Joins a gearmotor to a gear case so that motor and worm turn on one axis. Datum: that axis; x points away from the case's output shaft.

- Motor: 32 mm across, pilot 19 mm x 3 mm, four M3 threads on a 26 mm circle at 45 degrees, 6 mm deep.
- Case: flat face with a 28 mm bore. A retaining ring starts 3.5 mm inside it. M3 threads at (-16.6, ±10.5) and (-19.6, 0).
- The worm's 12 mm end stands 0.8 mm out of the case. A circlip on it, inside the bore, needs 18.1 mm.
- A round cover encloses everything: inner radius 20.8 mm about x = -3.1.
- Two 2 mm motor leads run past this part inside the cover, near (-10, 17) and (-13, 17).
- Torque: 8 N m at 17 rpm.
- The motor is fixed to this part first, then both go onto the case.
- 1,000 a year.

Any offset between motor and worm would bend the shaft at every turn. So the plate locates on both: a 27.98 mm spigot enters the case's bore, and a 19.02 mm bore takes the motor's pilot. Both are milled in one set-up, from 6061-T6.

The plate is 5 mm thick, enough for the 3 mm pilot and for countersunk motor screws. Their circle lies under the spigot, so four 8 mm notches let the heads in. The spigot is 3 mm long and stops 0.5 mm short of the retaining ring. Inside, it is opened to 22 mm.

The outline is a 40 mm circle about the cover's axis, 0.8 mm inside it, with flats 30 mm apart; the motor's leads pass over one of them. The offset makes room on one side for three 3.4 mm holes to the case. Their screw heads pass the motor's body by just under 1 mm. At 19.6 mm from the axis, 8 N m puts only about 140 N on each screw.

The model, in CadQuery:

```python
"""Motor plate."""

import cadquery as cq

BARREL_Y = 28.5
MODULE = 1.6
TEETH = 27
WORM_PITCH_D = 20
WHEEL_PITCH_D = MODULE * TEETH
CENTRES = (WHEEL_PITCH_D + WORM_PITCH_D) / 2
WORM_BEARING = (12, 28, 12)
MOTOR_PILOT = 19
MOTOR_PCD = 26
PLATE_SCREWS = [(15, -10.5), (12, 0), (15, 10.5)]
MOTOR_PLATE, MOTOR_PLATE_T, MOTOR_SPIGOT, MOTOR_SPIGOT_BORE, MOTOR_SPIGOT_NOTCH = (40, 30), 5, 3, 22, 8
CLEAR = {3: 3.4, 4: 4.5, 5: 5.5, 6: 6.6, 8: 9}  # clearance holes, ISO 273

MOTOR_PLATE_EARS = [(y - CENTRES, z) for y, z in PLATE_SCREWS]
MOTOR_SPIGOT_D, MOTOR_PILOT_BORE = WORM_BEARING[1] - 0.02, MOTOR_PILOT + 0.02


def motor_plate_blank():
    middle = cq.Workplane("XY").center(BARREL_Y - CENTRES, 0)
    disc = middle.circle(MOTOR_PLATE[0] / 2).extrude(MOTOR_PLATE_T)
    band = (
        cq.Workplane("XY")
        .center(BARREL_Y - CENTRES, 0)
        .rect(MOTOR_PLATE[0] + 2, MOTOR_PLATE[1])
        .extrude(MOTOR_PLATE_T)
    )
    return disc.intersect(band)


def make_motor_plate():
    """Its spigot enters the seat of the worm's bearing, and its bore takes the motor's pilot: motor and worm stand in line."""
    top = MOTOR_PLATE_T + MOTOR_SPIGOT
    spigot = cq.Workplane("XY").circle(MOTOR_SPIGOT_D / 2).extrude(top).faces(">Z").edges().chamfer(0.5)
    return (
        motor_plate_blank()
        .union(spigot)
        .copyWorkplane(cq.Workplane("XY", origin=(0, 0, top)))
        .pushPoints([(0, 0)])
        .cboreHole(MOTOR_PILOT_BORE, MOTOR_SPIGOT_BORE, MOTOR_SPIGOT)
        .polarArray(MOTOR_PCD / 2, 45, 360, 4)
        .circle(MOTOR_SPIGOT_NOTCH / 2)
        .cutBlind(-MOTOR_SPIGOT)
        .pushPoints(MOTOR_PLATE_EARS)
        .hole(CLEAR[3])
        # clearance holes and seats for ISO 10642 screws
        .copyWorkplane(cq.Workplane("XY", origin=(0, 0, MOTOR_PLATE_T)))
        .polarArray(MOTOR_PCD / 2, 45, 360, 4)
        .cskHole(CLEAR[3], 2 * 1.12 * 3, 90)
    )


result = make_motor_plate()
```
